This part closes the top of a folding propeller's hub and keeps the blades' washers pressed.

Measured from the propeller's axis, with the blades along x:

- The hub offers one flat level: a middle block 24 × 17 mm, and a 6 mm post at x = ±22.5 mm.
- Two M3 screws at x = ±6 mm go through into the motor. One stainless M3 screw goes into each post, which is 6061-T6 and threaded right through.
- Round each post lies a wave washer, 12 mm across, that pushes up with 40 N.
- Each blade pulls its post outward with up to 1 kN, 2.5 mm above the post's foot. This part should steady the posts' tops, so count on half of that.
- It spins at up to 7,100 rpm and must be balanced by its shape.

300 a year, at a few euros at most.

Everything under the cap ends at one level, so a flat plate does the job and a laser can cut it from 6061 sheet in one pass. Milling would add nothing.

The outline is a slot shape, 62 mm long and 17 mm wide. It covers both wave washers fully and is the same on either side of the axis, which keeps it balanced. Four holes of 3.4 mm pass the M3 screws.

At 2.5 mm the section beside a hole is 13.6 × 2.5 = 34 mm². Half a blade's pull, 500 N, makes 15 MPa there. The holes have play, so the cap steadies the posts by the grip of its tightened screws, not by the holes' edges. That grip falls short of 500 N: a stainless M3 screw clamps with about 1.5 kN, which at a friction of 0.15 holds some 225 N. Past that the cap slips, so the posts must be reckoned for the whole 1 kN. They bear it alone: 1,000 N × 2.5 mm on a 6 mm post with a 3 mm bore (20 mm³) makes 125 MPa at the foot, about half of 6061-T6's yield. The cap can stay as drawn. Tumbling breaks the cut edges.

CAD program (CadQuery, mm):

```python
"""Hub cap."""

import cadquery as cq

CLEAR = {2: 2.4, 2.5: 2.9, 3: 3.4, 4: 4.5}
PROP_HOLES = 12
HUB_W = 17
HUB_CAP_T = 2.5
BLADE_PIVOT = 22.5

HUB_SCREWS = [(-PROP_HOLES / 2, 0), (PROP_HOLES / 2, 0)]
BLADE_SCREWS = [(-BLADE_PIVOT, 0), (BLADE_PIVOT, 0)]

cap = (
    cq.Workplane("XY")
    .slot2D(2 * BLADE_PIVOT + HUB_W, HUB_W)
    .extrude(HUB_CAP_T)
    .faces(">Z")
    .workplane(origin=(0, 0, HUB_CAP_T))
    .pushPoints(HUB_SCREWS + BLADE_SCREWS)
    .hole(CLEAR[3])
)

result = cap
```
